A small plastic pump impeller, moulded round this piece, must be driven by a motor shaft whose end is 3 mm thick with one flat 1 mm from its axis. The piece sits on the 7 mm of shaft between a 3.6 mm shoulder and an M3 lock nut that clamps it, and it passes on 0.047 N m in use and 0.165 N m when the impeller jams, under chlorinated water. The plastic boss round it is at least 10.8 mm thick and needs more than 1 mm of wall; 30,000 pieces are wanted a year.

At a jam the shaft's flat, 2.2 mm wide, presses on one half of the bore's flat. With the pressure rising toward the edge, it peaks at 3 × 165 / (1.12² × 7) = 56 MPa. Plastic would round off there after some starts, and would creep under the nut. Stainless steel does neither.

The outside is a hexagon of 7 mm across flats, with corners rounded by 0.5 mm. It turns the plastic without a knurl and leaves about 1.4 mm of wall at the corners. The bore copies the shaft with 0.02 mm of room all round. The length is the full 7 mm, so the nut clamps metal against the shoulder.

One section runs from end to end, so the piece can be pressed between two flat punches round a core rod and sintered. The D-shaped bore then needs no cutting.

The model, in FreeCAD:

```python
"""Impeller hub. Carries the torque from the shaft's flat into the impeller; the nut clamps it against the shaft's shoulder."""

from math import cos, radians, sin, sqrt

import FreeCAD as App
import Part
from FreeCAD import Vector

HUB_FLATS = 7
SHAFT_END_D = 3
SHAFT_FLAT = 1
SHAFT_SHOULDER = -22.5
SHAFT_NUT = -29.5


def polar(r, angle):
    return r * cos(radians(angle)), r * sin(radians(angle))


def shaft_section(grow=0):
    r, x = SHAFT_END_D / 2 + grow, SHAFT_FLAT + grow
    y = sqrt(r**2 - x**2)
    top, bottom = Vector(x, y, SHAFT_NUT), Vector(x, -y, SHAFT_NUT)
    arc = Part.Arc(top, Vector(-r, 0, SHAFT_NUT), bottom).toShape()
    flat = Part.LineSegment(bottom, top).toShape()
    return Part.Face(Part.Wire([arc, flat]))


def hub_section():
    corners = [Vector(*polar(HUB_FLATS / 2 / cos(radians(30)), a), SHAFT_NUT) for a in range(30, 390, 60)]
    return Part.Face(Part.makePolygon(corners + corners[:1]))


length = Vector(0, 0, SHAFT_SHOULDER - SHAFT_NUT)
hub = hub_section().extrude(length)
hub = hub.makeFillet(0.5, [e for e in hub.Edges if e.BoundBox.ZLength > 1])
hub = hub.cut(shaft_section(0.02).extrude(length))

result = hub
Part.show(result)
```
